We need the piece that keeps the elbow's drive screw from being pulled out of its gear housing. When the wearer leans on the hand, the screw pulls with 3,500 N.

Measure from the gear housing's end face, 26 × 33 mm, away from the motor. The face has four M3 threads at x ±9, y ±10.2 mm. The 5 mm screw has a 14 mm collar that ends 1.0 mm beyond the face. Against it lies a needle thrust bearing, 15 mm across and 4 mm thick, then a shim of nominally 0.3 mm, changed to set the end float.

With the arm straight, the nut's carrier comes up to the piece. Its rim stops 3.15 mm from the face. Inside the rim is an 18.6 mm bore, in which the nut stops at 8.55 mm. Twelve a year.

The piece is a cup on a flange, milled from 17-4PH stainless bar that is bought aged to H1025, so no heat treatment follows. Steel is nearly three times as stiff as aluminium, which matters where end float is set in hundredths.

The bore is 15.1 mm and its floor lies 5.3 mm from the face: 1.0 for the collar, 4 for the bearing and 0.3 for the shim. A 5.5 mm hole passes the screw. The floor is 2.5 mm thick, so the pull shears it with 3,500 / (π × 15.1 × 2.5) = 30 MPa. Bending is the harder load: the bearing's rollers press on a circle about 10 mm across, and if the thin wall gives the floor no hold, the edge of the screw's hole sees about 430 MPa.

The cup is 18 mm outside and ends at 7.8 mm, so it enters the carrier's bore with 0.3 mm all round and stops 0.75 mm short of the nut. The flange is 2.5 mm thick, which leaves 0.65 mm to the carrier's rim. Screw heads would use that up, so the four screws are countersunk. Each carries about 875 N, 4.6 mm outside the cup. With a quarter of the cup's circumference, 14.1 mm, to each screw, that bends the flange with 6 × 875 × 4.6 / (14.1 × 2.5²) = 274 MPa. The plainer 303 yields at about 240 MPa, so in that steel both flange and floor would bend when the wearer leans on the hand. 17-4PH aged to H1025 is as stiff and yields at about 1,000 MPa, 3.6 times the stress in the flange and 2.3 times that at the edge of the screw's hole. The thin flange under their heads is what I would load-test first.

CAD program (FreeCAD, mm):

```python
"""Thrust housing, of 17-4PH stainless aged to H1025, as 303 would yield. z points toward the motor; the gear housing's end face lies at z = -5, and the part reaches from there toward -z."""

import FreeCAD as App
import Part
from FreeCAD import Vector

CLEAR = {1.6: 1.8, 2: 2.2, 2.5: 2.7, 3: 3.2}
THRUST_COLLAR = 1.5
NEEDLE_THRUST, THRUST_FLOOR = (5, 15, 4), -12.8  # AXK 0515 between two AS washers stands 9 kN; the screw pushes with 2150 N, which the gear housing takes, and pulls on this part with 3500 N when the wearer leans on the hand
THRUST_SHIM = 0.3  # picked from a set after the stack is measured, for an end float of 0.01 to 0.02: 1 mm at the fingertips at the most
THRUST_SCREWS = [(x, y) for x in (-9, 9) for y in (-10.2, 10.2)]
Z = Vector(0, 0, 1)


def holes(shape, d, mouths, way, depth, lead=0):
    """Drills from each mouth; lead is the chamfer at the mouth."""
    for p in mouths:
        shape = shape.cut(Part.makeCylinder(d / 2, depth, Vector(*p), way))
        if lead:
            shape = shape.cut(Part.makeCone(d / 2 + lead, d / 2, lead, Vector(*p), way))
    return shape


def countersunk(shape, d, mouths, way, depth):
    return holes(shape, CLEAR[d], mouths, way, depth, lead=(2.24 * d - CLEAR[d]) / 2)


bore, d, width = NEEDLE_THRUST
plate = Part.makeBox(26, 28.4, 2.5, Vector(-13, -14.2, -7.5))
plate = plate.makeFillet(3, [e for e in plate.Edges if e.BoundBox.ZLength > 1])
housing = plate.fuse(Part.makeCylinder((d + 3) / 2, -7.5 - THRUST_FLOOR, Vector(0, 0, THRUST_FLOOR))).removeSplitter()
housing = holes(housing, d + 0.1, [(0, 0, -5)], -Z, THRUST_COLLAR + width + THRUST_SHIM - 0.5, lead=0.3)
housing = holes(housing, bore + 0.5, [(0, 0, -5)], -Z, 8)
housing = countersunk(housing, 3, [(*p, -7.5) for p in THRUST_SCREWS], Z, 2.5)

result = housing.removeSplitter()
Part.show(result)
```
